Background: the upper shell of a micro servo covers the gear train, supports the output and mounts the servo in a model aircraft. Heights are from its seam with the middle case; X is from the lead's end.

- Middle case: 19.4 × 8 mm, corner radius 0.9 mm, with 0.98 mm sockets 1 mm in from each side, 3.4 mm deep.
- Output, X = 4: 3.9 mm journal; 3.26 mm radius wheel with its top at 6.0 mm. Its stop lug, 36° wide, spans radii 2.43 to 3.3 mm up to 6.67 mm and points to the lead's end at neutral. Stop it at ±90°.
- Pins of 0.78 mm: X = 8.22, tip at 7.1, gear top at 6.0; X = 12.44, tip at 4.8, gear top at 1.6.
- Other wheels: radius up to 3.3 mm, below 3.2 mm.
- Two 1.6 mm mounting screws, 23.8 mm apart.
- Load: 59 mN·m, with push and pull on the output.

The gears should be visible. Yearly need: 100,000.

The 3.3 mm wheels need nearly all the width, so the walls are 0.5 mm. Tinted, unfilled PA6 fills them and stays translucent. A two-plate mould forms the shell without slides.

Only the output wheel and the first pin's gear stand tall. A round turret with a small lobe covers them, while the remaining roof stays low and slopes down at the far end.

The output runs in a 3.93 mm bore. A collar below the roof lengthens it to 1.16 mm and also stops the gear when the horn is pulled. Posts reach down to 0.04 mm above the pinned gears and hold the pin tips in 0.79 mm sockets.

Two ribs under the turret's roof meet the lug at ±90°, overlapping it by 0.57 mm. The ears are 1.1 mm thick, with 1.7 mm holes. Four 1 mm pegs press into the middle case; the seam is bonded as well, since a push on the output tries to open it.

CAD program (CadQuery, mm):

```python
"""Top case. Z is from the servo's bottom, so the seam with the middle case lies at Z = 11.5."""

from math import cos, radians, sin
import cadquery as cq

LENGTH, WIDTH, HEIGHT = 19.4, 8, 16
WALL, CORNER_R, DRAFT = 0.5, 0.9, 0.5
UPPER_SEAM = 11.5
ROOF_EDGE_R = 0.25
RIDGE_X, RIDGE_R, EAVE_Z = 14.5, 5, 14.6
TURRET_R, LOBE_R, TURRET_TOP, TURRET_BLEND = 3.95, 2.3, 18.7, 4
BOSS_D, BOSS_A_TOP, BOSS_B_TOP = 2, 19.1, 16.8
EAR_SPAN, EAR_W, EAR_T, EAR_EDGE_R, EAR_PITCH, EAR_HOLE = 27.8, 7.8, 1.1, 0.2, 23.8, 1.7  # clearance for 1.6 mm mounting screws
PEG_D = 1
PEG_INSET = 1
UPPER_PEG = 1.6
COLUMN_D = 1.5
ROOF_RIB_X, ROOF_RIB_D = 10.9, 0.8
PLAY = 0.02
JOURNAL_PLAY = 0.03
PIN_PLAY = 0.01
FLOAT, LEAD_IN = 0.04, 0.1  # end float at each thrust face, and the chamfer at each mouth
DECK_TOP = 11.15
FLOOR_R = 0.15
TURRET_ROOF = 0.45
CEILING = TURRET_TOP - TURRET_ROOF
CENTRE_PLAY = 0.02
MODULE_1, PINION_1, WHEEL_2 = 0.15, 14, 42  # module and tooth counts
MODULE_4, PINION_4, OUTPUT_WHEEL = 0.3, 8, 20
FACE_1, FACE_2, FACE_3, FACE_4, OUTPUT_FACE = 0.8, 0.75, 0.8, 1.35, 2.55
DECK_GAP, LAYER_GAP, TIP_GAP = 0.15, 0.25, 0.1  # overlapping wheels stay apart with all end float and tilt taken up


def centres(module, pinion, wheel):
    return module * (pinion + wheel) / 2 + CENTRE_PLAY


OUTPUT_X = 4
PIN_A_X = OUTPUT_X + centres(MODULE_4, PINION_4, OUTPUT_WHEEL)
PIN_B_X = PIN_A_X + centres(MODULE_1, PINION_1, WHEEL_2)
LEVEL_1 = DECK_TOP + DECK_GAP  # under wheel 2 and pinion 1
LEVEL_2 = LEVEL_1 + FACE_2 + LAYER_GAP  # under wheels 1 and 3
LEVEL_3 = LEVEL_2 + FACE_3 + LAYER_GAP  # under wheel 4
LEVEL_4 = LEVEL_3 + FACE_4 + LAYER_GAP  # under the output wheel
TRAIN_TOP, THRUST_D = LEVEL_4 + OUTPUT_FACE, 1.7
POST_FOOT = LEVEL_2 + FACE_1 + FLOAT
PIN_BORE = 0.8
PIN_D = PIN_BORE - PLAY
PIN_A_FOOT = 9.6
PIN_A_LENGTH = 9
PIN_B_FOOT = 10.4
PIN_B_LENGTH = 5.9
JOURNAL_D = 3.9
SPLINE_TOP = 21.6
BEARING_D, COLLAR_R = JOURNAL_D + JOURNAL_PLAY, 2.35  # a collar under the roof lengthens the bearing
TRAVEL = 90
LUG_ANGLE = 36
STOP_ANGLE = 15
PEGS = [(x, y) for x in (PEG_INSET, LENGTH - PEG_INSET) for y in (PEG_INSET - WIDTH / 2, WIDTH / 2 - PEG_INSET)]


def polar(radius, angle):
    return radius * cos(radians(angle)), radius * sin(radians(angle))


def case_outline():
    return cq.Sketch().push([(LENGTH / 2, 0)]).rect(LENGTH, WIDTH).reset().vertices().fillet(CORNER_R)


def cover_room_outline():
    """The room in a cover, with a column in each corner that carries a peg."""
    return (
        cq.Sketch()
        .push([(LENGTH / 2, 0)])
        .rect(LENGTH - 2 * WALL, WIDTH - 2 * WALL)
        .reset()
        .push(PEGS)
        .circle(COLUMN_D / 2, mode="s")
        .reset()
        .clean()
        .vertices()
        .fillet(FLOOR_R)
    )


def round_outline(x, diameter):
    return cq.Sketch().push([(x, 0)]).circle(diameter / 2).reset()


def sector(inner_r, outer_r, middle, angle):
    """A piece of a ring around the output, under the turret's roof, centred on the direction middle."""
    start, end = middle - angle / 2, middle + angle / 2
    return (
        cq.Workplane("XY", origin=(OUTPUT_X, 0, CEILING))
        .moveTo(*polar(inner_r, start))
        .lineTo(*polar(outer_r, start))
        .threePointArc(polar(outer_r, middle), polar(outer_r, end))
        .lineTo(*polar(inner_r, end))
        .threePointArc(polar(inner_r, middle), polar(inner_r, start))
        .close()
    )


def turret_outline(inset=0):
    """The round turret over the output, with its lobe over pin A."""
    return (
        cq.Sketch()
        .push([(OUTPUT_X, 0)])
        .circle(TURRET_R - inset)
        .reset()
        .push([(PIN_A_X, 0)])
        .circle(LOBE_R - inset)
        .reset()
        .clean()
        .vertices("<Y or >Y")
        .fillet(TURRET_BLEND + inset)
    )


def over_roof():
    """All that lies above the roof, which falls toward the end away from the lead; seen from the side."""
    fall = (HEIGHT - EAVE_Z) / (LENGTH - RIDGE_X)
    return (
        cq.Workplane("XZ", origin=(0, WIDTH, 0))
        .polyline([(-1, HEIGHT), (RIDGE_X, HEIGHT), (LENGTH + 1, EAVE_Z - fall), (LENGTH + 1, SPLINE_TOP), (-1, SPLINE_TOP)])
        .close()
        .extrude(2 * WIDTH)
        .edges(cq.selectors.NearestToPointSelector((RIDGE_X, 0, HEIGHT)))
        .fillet(RIDGE_R)
    )


def drafted(z, outline, height, end_r=0):
    """A prism from the plane z whose walls lean in by the draft, its far end rounded by end_r."""
    prism = cq.Workplane("XY").placeSketch(outline).extrude(height, taper=DRAFT).translate((0, 0, z))
    if end_r:
        prism = prism.faces(">Z").edges().fillet(end_r)
    return prism


def cylinder(x, z, radius, height):
    return cq.Workplane("XY", origin=(x, 0, z)).circle(radius).extrude(height)


def bore(x, mouth, diameter, depth):
    """A hole going up, with a lead-in at its mouth."""
    radius = diameter / 2
    return (
        cq.Workplane("XZ", origin=(x, 0, mouth))
        .polyline([(0, 0), (radius + LEAD_IN, 0), (radius, LEAD_IN), (radius, depth), (0, depth)])
        .close()
        .revolve(360, (0, 0, 0), (0, 1, 0))
    )


def pegs():
    return (
        cq.Workplane("XY", origin=(0, 0, UPPER_SEAM))
        .pushPoints(PEGS)
        .circle(PEG_D / 2)
        .extrude(-UPPER_PEG)
        .faces("<Z")
        .edges()
        .chamfer(LEAD_IN)
    )


def ears():
    return (
        cq.Workplane("XY", origin=(LENGTH / 2, 0, UPPER_SEAM))
        .slot2D(EAR_SPAN, EAR_W)
        .extrude(EAR_T)
        .faces(">Z")
        .edges()
        .fillet(EAR_EDGE_R)
        .pushPoints([(-EAR_PITCH / 2, 0), (EAR_PITCH / 2, 0)])
        .circle(EAR_HOLE / 2)
        .cutThruAll()
    )


def top_case_skin():
    # Gear housing with its sloping roof
    skin = (
        drafted(UPPER_SEAM, case_outline(), HEIGHT - UPPER_SEAM + 1)
        .cut(over_roof())
        .edges()
        .filter(lambda e: e.BoundingBox().zmin > (UPPER_SEAM + EAVE_Z) / 2)
        .filter(lambda e: abs(e.Center().y) > WIDTH / 4 or abs(e.Center().x - LENGTH / 2) > LENGTH / 2 - WALL)
        .fillet(ROOF_EDGE_R)
    )
    # Turret and the bosses over both pins
    skin = skin.union(drafted(HEIGHT - WALL, turret_outline(), TURRET_TOP - HEIGHT + WALL, ROOF_EDGE_R))
    for x, foot, top in ((PIN_A_X, TURRET_TOP, BOSS_A_TOP), (PIN_B_X, HEIGHT, BOSS_B_TOP)):
        skin = skin.union(drafted(foot, round_outline(x, BOSS_D), top - foot, ROOF_EDGE_R))
    return skin.union(ears())


def roof_ribs():
    """A half-round rib on each side wall, widening upward by the draft."""
    return (
        cq.Workplane("XY", origin=(ROOF_RIB_X, 0, UPPER_SEAM))
        .pushPoints([(0, side * (WIDTH / 2 - WALL)) for side in (-1, 1)])
        .circle(ROOF_RIB_D / 2)
        .extrude(HEIGHT - UPPER_SEAM, taper=-DRAFT)
    )


def top_case_room():
    return (
        drafted(UPPER_SEAM, cover_room_outline(), HEIGHT - UPPER_SEAM)
        .cut(roof_ribs())
        .cut(over_roof().translate((0, 0, -WALL)))
        .union(drafted(HEIGHT - WALL, turret_outline(WALL), CEILING - HEIGHT + WALL, FLOOR_R))
    )


case = top_case_skin().cut(top_case_room()).union(pegs())

# Two stop ribs under the turret's roof
for side in (-1, 1):
    middle = side * (180 - TRAVEL - (LUG_ANGLE + STOP_ANGLE) / 2)
    rib = sector(BEARING_D / 2, TURRET_R - WALL / 2, middle, STOP_ANGLE).extrude(TRAIN_TOP + TIP_GAP - CEILING)
    case = case.union(rib)

# Output bearing, through collar and roof
case = case.union(cylinder(OUTPUT_X, TRAIN_TOP + FLOAT, COLLAR_R, CEILING - TRAIN_TOP - FLOAT))
case = case.cut(bore(OUTPUT_X, TRAIN_TOP + FLOAT, BEARING_D, TURRET_TOP - TRAIN_TOP))

# Thrust posts over the gears on both pins, with the sockets for the pins' tips
for x, mouth, ceiling, tip in (
    (PIN_A_X, TRAIN_TOP + FLOAT, CEILING, PIN_A_FOOT + PIN_A_LENGTH),
    (PIN_B_X, POST_FOOT, HEIGHT - WALL, PIN_B_FOOT + PIN_B_LENGTH),
):
    case = case.union(cylinder(x, mouth, THRUST_D / 2, ceiling - mouth))
    case = case.cut(bore(x, mouth, PIN_D + PIN_PLAY, tip + TIP_GAP - mouth))

result = case
```
